Carries an overhung tool wheel in a bracket and shows its angle to an encoder. Datum: rear face of the wheel, distances rearward.

- Wheel: 10 mm seat reaching 9 mm forward of the datum. Its last 3 mm have a flat 4.02 mm off axis; a 5.5 mm clearance hole comes through from the front.
- Needle thrust bearings, 10 mm bore, at 0 to 4 and 64 to 68.
- Bronze bushes, 10.02 bore, at 4 to 20 and 48 to 64.
- Set collar 10 x 16 x 6 with M3 screw, from 68.05.
- Encoder face at 75.55. It reads a 4 x 4 mm magnet on the axis, 1 mm away.
- Loads: 50 N along the axis, acting 55.5 mm off it; in torque only the friction of the bearings, since the wheel is driven directly.
- Slow steps, both ways; splashes of saline.
- Ten a year.

Bushes and thrust bearings call for one plain diameter, so the shaft is turned from 303 and ground to 9.97 mm. That gives 0.05 mm of play in the bushes.

The offset 50 N bends it with 2.8 N m. Where it leaves the wheel the section still has the M5 hole in it: 2,775 N mm / 91 mm³ gives about 30 MPa.

The front 3.3 mm are reduced to 9.5 mm with a flat 4 mm off the axis, which enters the wheel's seat one way only and keeps the magnet in step with the hooks. An M5 thread 10 mm deep pulls the wheel on. At the rear a second flat takes the collar's screw, so a burr from it cannot jam the collar on the ground surface. Both flats are milled in one clamping.

The shaft is 83.55 mm long and ends 0.5 mm behind the collar. A 4.1 mm seat in that end holds the magnet flush, with a gap for glue.

The model, in build123d:

```python
"""Carousel shaft. The rear end, with the encoder's magnet, is at z = 0."""

from math import acos, sin, tan
from build123d import *

PITCH = {2: 0.4, 2.5: 0.45, 3: 0.5, 4: 0.7, 5: 0.8, 15: 1}
LEAD_IN = 0.3
PAD_Y = 80
PAD_L = 35
CAROUSEL_Y = 41
CAROUSEL_T = 15
SHAFT_D, SHAFT_PLAY, SHAFT_SEAT, SHAFT_THREAD = 10, 0.03, 9, 10
SHAFT_FLAT, KEY_D, KEY_L = 4, 9.5, 3  # a flat at the shaft's front clocks it to the hooks
COLLAR_L = 6
COLLAR_FLAT_L = 5
SHAFT_TAIL = 0.5
END_PLAY = 0.05
THRUST_WASHER = 1
THRUST_CAGE = 2
THRUST_T = THRUST_CAGE + 2 * THRUST_WASHER
BUSH_FLANGE = 1.5
BOSS_REAR = 5 - BUSH_FLANGE
COLLAR_Y = PAD_Y + PAD_L + BOSS_REAR + BUSH_FLANGE + THRUST_T + END_PLAY
SHAFT_Y0, SHAFT_Y1 = CAROUSEL_Y + CAROUSEL_T - SHAFT_SEAT, COLLAR_Y + COLLAR_L + SHAFT_TAIL
MAGNET_D = 4
MAGNET_L = 4
GLUE_GAP = 0.1


def outline(corners):
    """A face from corners (x, y) or (x, y, radius)."""
    arcs = []
    for k, (x, y, *radius) in enumerate(corners):
        here = Vector(x, y)
        back, on = ((Vector(*corners[(k + step) % len(corners)][:2]) - here).normalized() for step in (-1, 1))
        half, r = acos(max(-1, min(1, back.dot(on)))) / 2, radius[0] if radius else 0
        arcs.append((here + back * (r / tan(half)), here + (back + on).normalized() * (r / sin(half) - r), here + on * (r / tan(half))) if r else (here,) * 3)
    edges = []
    for (start, middle, end), (following, _, _) in zip(arcs, arcs[1:] + arcs[:1]):
        if (end - start).length > 1e-6:
            edges.append(Edge.make_three_point_arc(start, middle, end))
        if (following - end).length > 1e-6:
            edges.append(Edge.make_line(end, following))
    face = Face(Wire(edges))
    return face if face.normal_at().Z > 0 else -face


def turned(profile):
    """A solid of revolution about z from its (radius, z) corners."""
    with BuildPart() as body:
        with BuildSketch(Plane.XZ):
            add(outline(profile))
        revolve(axis=Axis.Z)
    return body.part


def tapped(size, depth):
    """A blind tapped hole down from z = 0, drilled three pitches deeper."""
    core, deep = (size - PITCH[size]) / 2, depth + 3 * PITCH[size]
    return turned([(0, 0), (size / 2, 0), (size / 2, -depth), (core, -depth), (core, -deep), (0, -deep - 0.3 * core)])


def bored(d, depth):
    """A flat-bottomed seat down from z = 0, with its lead-in."""
    return turned([(0, 0), (d / 2 + LEAD_IN, 0), (d / 2, -LEAD_IN), (d / 2, -depth), (0, -depth)])


def shaft_flats():
    """From and to along the shaft: the flat under the collar's set screw, and the one that clocks the carousel."""
    collar, length = SHAFT_TAIL + COLLAR_L / 2, SHAFT_Y1 - SHAFT_Y0
    return (collar - COLLAR_FLAT_L / 2, collar + COLLAR_FLAT_L / 2), (length - KEY_L - LEAD_IN, length)


r, key, (shoulder, length) = (SHAFT_D - SHAFT_PLAY) / 2, KEY_D / 2, shaft_flats()[1]
with BuildPart() as shaft:
    add(turned([(0, 0), (r - LEAD_IN, 0), (r, LEAD_IN), (r, shoulder - (r - key)), (key, shoulder), (key, length - LEAD_IN), (key - LEAD_IN, length), (0, length)]))
    for start, end in shaft_flats():
        with Locations((-SHAFT_FLAT, 0, start)):
            Box(r, SHAFT_D, end - start, align=(Align.MAX, Align.CENTER, Align.MIN), mode=Mode.SUBTRACT)
    with Locations((0, 0, length)):
        add(tapped(5, SHAFT_THREAD), mode=Mode.SUBTRACT)
    with Locations(Rot(180, 0, 0)):
        add(bored(MAGNET_D + GLUE_GAP, MAGNET_L), mode=Mode.SUBTRACT)

result = shaft.part
```
